- For carrying a 4 kg control box around a welding shop, with gloves on.
- Mates with the box's flat top, 1.21 mm sheet, 120 wide and 275 long. It has two 6.6 mm holes for M6, 117 mm apart along the box.
- Room for four gloved fingers: at least 80 × 30 mm.
- Load: 40 N at rest, 120 N when the box is snatched up.
- Nothing may stand out that catches a sleeve or cable.
- Spatter, dust, rough handling.
- Yearly need: 1,000.

I mould a bridge in glass-filled nylon, which is stiff, stays cool to the hand and needs no finishing. It is 135 long, 26 wide and 42 high. The opening is 35 high and narrows from 91 mm at the feet to 87 under the grip, enough for a glove.

The grip is hollow from below with 2.5 mm walls, so it cools evenly and doesn't sink. Each foot has a pocket open at the top that hides the screw's head. The pocket's floor is 11.5 mm above the box, and a U-shaped boss carries the screw's force down to the sheet.

The tool should open in one straight pull, without slides. The outside therefore has 1° of draft, and the feet's inner faces lean 3°, because there the two halves of the mould shut on each other and would scrape if they were parallel to the pull.

The model, in CadQuery:

```python
"""Handle."""

from math import radians, tan
import cadquery as cq

CLEAR = {2: 2.4, 3: 3.4, 4: 4.5, 5: 5.5, 6: 6.6, 8: 9, 12: 13.5}  # clearance holes, ISO 273
HANDLE_L = 135
HANDLE_W = 26
HANDLE_H = 42
HANDLE_CROWN = 3
HANDLE_GAP_L = 91  # between the feet
HANDLE_GAP_LEAN = 3  # degrees; the mould's halves shut on each other at this slope
HANDLE_GAP_H = 35
HANDLE_END_H = 18
HANDLE_TOP_L = 101
HANDLE_M = 6
HANDLE_PITCH = 117
HANDLE_POCKET_W = 19.5
HANDLE_POCKET_L = 17.5
HANDLE_FLOOR = 11.5  # under the screw's washer
HANDLE_END_WALL = 2.5
HANDLE_POCKET_R = 4
HANDLE_GAP_R = 2
HANDLE_EDGE = 0.8
HANDLE_WALL = 2.5
HANDLE_DRAFT = 1  # degrees
HANDLE_BOSS_D = 11.5
HANDLE_BOSS_BORE = 8.5


def across(*corners):
    """A polygon in y and z, extruded across the handle's whole width."""
    return cq.Workplane("YZ", origin=(-HANDLE_W, 0, 0)).polyline(corners).close().extrude(2 * HANDLE_W)


def handle_section(reach, inset=0):
    """Across the grip, or across its hollow; extruded to reach on both sides of the middle."""
    side, lean = HANDLE_W / 2, tan(radians(HANDLE_DRAFT))
    crown_r = ((side - (HANDLE_H - HANDLE_CROWN) * lean) ** 2 + HANDLE_CROWN**2) / (2 * HANDLE_CROWN)
    foot, top = side - inset, side - inset - (HANDLE_H + 1) * lean
    plane = cq.Workplane("XZ", origin=(0, reach, 0))
    crown = plane.moveTo(0, HANDLE_H - crown_r).circle(crown_r - inset).extrude(2 * reach)
    return (
        cq.Workplane("XZ", origin=(0, reach, 0))
        .polyline([(-foot, 0), (foot, 0), (top, HANDLE_H + 1), (-top, HANDLE_H + 1)])
        .close()
        .extrude(2 * reach)
        .intersect(crown)
    )


def handle_gap():
    gap = HANDLE_GAP_L / 2
    under = gap - HANDLE_GAP_H * tan(radians(HANDLE_GAP_LEAN))
    body = across((-gap, 0), (gap, 0), (under, HANDLE_GAP_H), (-under, HANDLE_GAP_H))
    return body.edges("|X and >Z").fillet(HANDLE_GAP_R)


def handle_foot_hollows():
    """The pocket for the screw's head, and under its floor the hollows on both sides of a U-shaped boss."""
    far, screw = HANDLE_L / 2 - HANDLE_END_WALL, HANDLE_PITCH / 2
    middle = (0, far - HANDLE_POCKET_L / 2)
    lug_l, lug_middle = HANDLE_L - screw, (0, (screw + HANDLE_L) / 2)
    pocket = (
        cq.Sketch()
        .push([middle])
        .rect(HANDLE_POCKET_W, HANDLE_POCKET_L)
        .reset()
        .vertices()
        .fillet(HANDLE_POCKET_R)
    )
    around_boss = (
        cq.Sketch()
        .push([middle])
        .rect(HANDLE_POCKET_W, HANDLE_POCKET_L)
        .reset()
        .push([lug_middle])
        .slot(lug_l, HANDLE_BOSS_D, angle=90, mode="s")
        .reset()
        .vertices("<Y or >Y")
        .fillet(1.5 * HANDLE_EDGE)
    )
    in_boss = (
        cq.Sketch()
        .push([lug_middle])
        .slot(lug_l, HANDLE_BOSS_BORE, angle=90)
        .reset()
        .push([middle])
        .rect(HANDLE_POCKET_W, HANDLE_POCKET_L, mode="i")
        .reset()
        .vertices(">Y")
        .fillet(1.5 * HANDLE_EDGE)
    )
    underside = (
        cq.Workplane("XY")
        .placeSketch(around_boss, in_boss)
        .extrude(HANDLE_FLOOR - HANDLE_WALL, taper=HANDLE_DRAFT)
        .faces(">Z")
        .edges()
        .fillet(HANDLE_EDGE)
    )
    screw_hole = (
        cq.Workplane("XY", origin=(0, screw, 0))
        .circle(CLEAR[HANDLE_M] / 2)
        .extrude(HANDLE_H, taper=-HANDLE_DRAFT)
    )
    return (
        cq.Workplane("XY", origin=(0, 0, HANDLE_FLOOR))
        .placeSketch(pocket)
        .extrude(HANDLE_H, taper=-HANDLE_DRAFT)
        .faces("<Z")
        .edges()
        .fillet(HANDLE_EDGE)
        .union(underside)
        .union(screw_hole)
    )


end, gap = HANDLE_L / 2, HANDLE_GAP_L / 2
shoulder = end - HANDLE_END_H * tan(radians(HANDLE_DRAFT))
half = [(end, 0), (shoulder, HANDLE_END_H), (HANDLE_TOP_L / 2, HANDLE_H + 0.5)]
foot_hollows = handle_foot_hollows()
grip_hollow = (
    cq.Workplane("XY")
    .rect(HANDLE_W, HANDLE_GAP_L)
    .extrude(HANDLE_H, taper=HANDLE_GAP_LEAN)
    .intersect(handle_section(gap, HANDLE_WALL))
    .edges("not <Z")
    .fillet(HANDLE_WALL / 2)
)
handle = (
    handle_section(end)
    .intersect(across(*half, *[(-y, z) for y, z in half[::-1]]))
    .edges("not <Z")
    .fillet(HANDLE_EDGE)
    .cut(handle_gap())
    .cut(grip_hollow)
    .cut(foot_hollows)
    .cut(foot_hollows.rotate((0, 0, 0), (0, 0, 1), 180))
)

result = handle
```
